An electric motor stands on a mower's deck and turns a cutter below it. The deck is only 3 mm weldable steel sheet and needs a firm, flat seat for the motor. Design that seat, on the deck's top.

Centred on the motor's axis:

- The motor's flange is 132 mm square and 10 mm thick. It has a spigot 80 mm in diameter and 3 mm high, and four M8 bolts on a 104 mm square.
- The deck has a 60 mm hole for the shaft and 9 mm holes for the bolts, which go right through to nuts underneath.
- A stiffening tube on the deck passes 105 mm from the axis.
- If the cutter loses a tip at full speed, it pulls sideways with 5000 N, 50 mm below the deck's top.
- Two per machine, 600 a year; wet grass. The deck is painted as a whole.

The spigot can't enter the deck's 60 mm hole, so the seat has to be thicker than the spigot's 3 mm. It is a 6 mm plate, welded on, with an 80.3 mm bore that centres the motor. With the deck it makes 9 mm of steel under the bolts.

The motor's flange sits 6 mm above the deck's top, so a lost tip tilts it with 5000 x 0.056 = 280 N m. Across the corners the bolts are 147 mm apart, so one takes up to 1900 N, which M8 carries easily. At the weld, on the deck's top, the moment is 5000 x 0.05 = 250 N m. The welded edges are 140 mm apart, so each passes about 1800 N to the thin sheet along its whole length, not at four bolt heads.

The plate is 140 mm square with corners of 18 mm radius. It reaches 4 mm beyond the motor's flange on every side, so the flange bears right out to its edge, and it stays 35 mm from the tube. Bore, 9 mm bolt holes and outline are laser cut together from S355, so they keep their places without drilling.

CAD program (build123d, mm):

```python
"""Motor ring."""

from build123d import *

LEFT, RIGHT = SIDES = (-1, 1)
PLATE = 6
CLEAR = {4: 4.5, 5: 5.5, 6: 6.6, 8: 9, 10: 11, 12: 13.5, 16: 17.5}  # clearance holes
RING = 140
RING_BORE = 80.3
BLADE_BOLTS = 104


def grid(pitches, at=(0, 0)):
    """The corners of a bolt pattern; a pitch of 0 gives a pair."""
    return sorted({(at[0] + i * pitches[0] / 2, at[1] + k * pitches[1] / 2) for i in SIDES for k in SIDES})


def holes(points, d):
    """Round holes in the sketch that is open."""
    with Locations(*points):
        Circle(d / 2, mode=Mode.SUBTRACT)


with BuildPart() as part:
    with BuildSketch():
        RectangleRounded(RING, RING, 18)
        Circle(RING_BORE / 2, mode=Mode.SUBTRACT)
        holes(grid((BLADE_BOLTS, BLADE_BOLTS)), CLEAR[8])
    extrude(amount=PLATE)

result = part.part
```
